This part carries the diamond of a hand scribing pen and joins it to the handle. Take the diamond's apex as datum and measure back along the axis.

The diamond is 1 mm in diameter and 2.74 mm long, with a 70 degree cone in front and a 118 degree cone behind. The front cone must stand free. The handle's nose face is at 8 mm. Its hole is 3 mm H7 down to 16 mm, then 2.8 mm down to 16.6 mm, and ends in a 140 degree cone.

The user presses with up to 10 N, with the pen tilted as far as 45 degrees from the wafer, and nothing but the apex may touch. The diamond and this part must also stay fixed under 50 N along the axis, either way. Ahead of the nose, keep within 3.5 mm diameter. No coating that could flake is allowed there, and wipes carry isopropanol and water. We need 20,000 a year.

With no coating allowed, the metal itself must resist wet wipes: stainless steel 304, turned, drilled and centreless ground. It needs no heat treatment, so brazing the diamond in vacuum does it no harm beyond annealing.

The socket is 1.05 mm in diameter with a 118 degree floor, which seats the stone and leaves a gap for braze. The front is a 70 degree cone in line with the stone's own, so it clears the wafer by 10 degrees at full tilt. It stops at 1.3 mm, leaving a 0.125 mm rim. That ring alone would see about 68 MPa at 10 N, against about 205 MPa annealed.

The shank is ground to 2.96 mm, a slip fit for retaining compound. A 15 degree lead-in down to 2.4 mm lets the back end pass the 2.8 mm step and rest on the hole's cone, so the point cannot creep inward. That makes the part 15.7 mm long.

The model, in OpenSCAD:

```openscad
// Shank. Its back end is at x = 0 and its point faces +x; the diamond's apex, the datum, lies at x = 16.67.
// LENGTH (to the apex), BODY_LENGTH (to the nose face), SHANK_X and STONE_X count from the handle's tail.

$fn = 96;

LENGTH = 145;
BODY_LENGTH = 137;
BORE_D = 3;
DRILL_D = 2.8;
DRILL_DEPTH = 8.6;
DRILL_ANGLE = 140;
BOND_PLAY = 0.04;  // a slip fit in the nose, filled with retaining compound
LEAD_D = 2.4;
LEAD_ANGLE = 15;
POINT_ANGLE = 70;
LAND_D = 1.3;  // where the shank's cone ends; the braze fillet that fills this step is left off
SOCKET_D = 1.05;  // drilled, with room for the braze
SOCKET_DEPTH = 1.5;
SOCKET_ANGLE = 118;
eps = 0.01;

// Length of a cone with this base diameter and included angle.
function cone_length(d, angle) = d / 2 / tan(angle / 2);

SHANK_D = BORE_D - BOND_PLAY;
SHANK_X = BODY_LENGTH - DRILL_DEPTH - cone_length(DRILL_D - LEAD_D, DRILL_ANGLE);  // on the hole's bottom
STONE_OUT = cone_length(LAND_D, POINT_ANGLE);
STONE_IN = SOCKET_DEPTH + cone_length(SOCKET_D, SOCKET_ANGLE);
STONE_X = LENGTH - STONE_OUT;
SHANK_LENGTH = STONE_X - SHANK_X;
LEAD_LENGTH = cone_length(SHANK_D - LEAD_D, 2 * LEAD_ANGLE);
POINT_LENGTH = cone_length(SHANK_D - LAND_D, POINT_ANGLE);

module shank() {
    rotate([0, 90, 0])
        difference() {
            rotate_extrude()
                polygon([
                    [0, 0],
                    [LEAD_D / 2, 0],
                    [SHANK_D / 2, LEAD_LENGTH],
                    [SHANK_D / 2, SHANK_LENGTH - POINT_LENGTH],
                    [LAND_D / 2, SHANK_LENGTH],
                    [0, SHANK_LENGTH]
                ]);
            // Socket for the stone, which sits in the drill's cone
            translate([0, 0, SHANK_LENGTH])
                rotate_extrude()
                    polygon([
                        [0, -STONE_IN],
                        [SOCKET_D / 2, -SOCKET_DEPTH],
                        [SOCKET_D / 2, eps],
                        [0, eps]
                    ]);
        }
}

shank();
```
